A remote driver judges distance by a laser dot in the camera's picture. This part holds the laser on a small robot.

- The laser is a brass module 6 mm in diameter and 18 mm long, 3 g, with its leads at the back. It points forward.
- The holder mounts against the inner side of a 12 mm square tube that runs fore and aft. An M3 bolt crosses the tube at mid-height; all places are from this bolt's axis.
- A cover lies 6 mm above the axis. The tube's front end is 9 mm ahead of it.
- The beam must pass under the tube's level and be adjustable downward by some 15 degrees, to strike a cube on the floor.
- A camera begins 21 mm inboard of the tube's side. A pivot's eye begins 17 mm behind the axis, from 18 mm below it downward.
- Indoors, with knocks from steps. One is needed a year.

The bolt does two jobs: it clamps the holder to the tube, and it is the axis on which the beam is tipped down. No second fastening is needed, but only friction keeps the aim, so a hard knock means setting it again.

The piece is a PETG print 10 mm thick, laid on its side, where its outline needs no support. A rounded end of 5 mm radius surrounds the 3.4 mm bolt hole. It stays 1 mm under the cover at any tilt.

From there a neck drops to a barrel 14.5 mm below the bolt, well under the tube. The barrel's bore is 6.2 mm wide and 18 mm deep, so the module slides in from the front and is glued flush. About 1.9 mm of wall remain at its sides. Behind it a 4 mm hole lets the leads out, and the step between the bores stops the module.

CAD program (CadQuery, mm):

```python
"""Laser holder. X runs rearward, Y up and Z inboard from the tube's side; the bolt's axis is at X = 7, Y = 101."""

import cadquery as cq

M3_CLEAR = 3.4
BLOCK_Z = 101
SOCKET_AT = (7, BLOCK_Z)
LASER_Y, LASER_Z, LASER_D, LASER_L, HOLDER_W = -5, 86.5, 6, 18, 10

half, (bolt_y, bolt_z) = HOLDER_W / 2, SOCKET_AT
holder = (
    cq.Workplane("XY")
    .moveTo(LASER_Y, LASER_Z - half)
    .lineTo(LASER_Y + LASER_L + 2, LASER_Z - half)
    .lineTo(LASER_Y + LASER_L + 2, LASER_Z + half)
    .lineTo(bolt_y + half, LASER_Z + half)
    .lineTo(bolt_y + half, bolt_z)
    .threePointArc((bolt_y, bolt_z + half), (bolt_y - half, bolt_z))
    .lineTo(bolt_y - half, LASER_Z + half)
    .lineTo(LASER_Y, LASER_Z + half)
    .close()
    .moveTo(bolt_y, bolt_z)
    .circle(M3_CLEAR / 2)
    .extrude(HOLDER_W)
)
barrel = cq.Workplane("YZ", origin=(LASER_Y, LASER_Z, half))
holder = holder.cut(barrel.circle((LASER_D + 0.2) / 2).extrude(LASER_L))
holder = holder.cut(barrel.circle((LASER_D - 2) / 2).extrude(LASER_L + 2))  # for the leads

result = holder
```
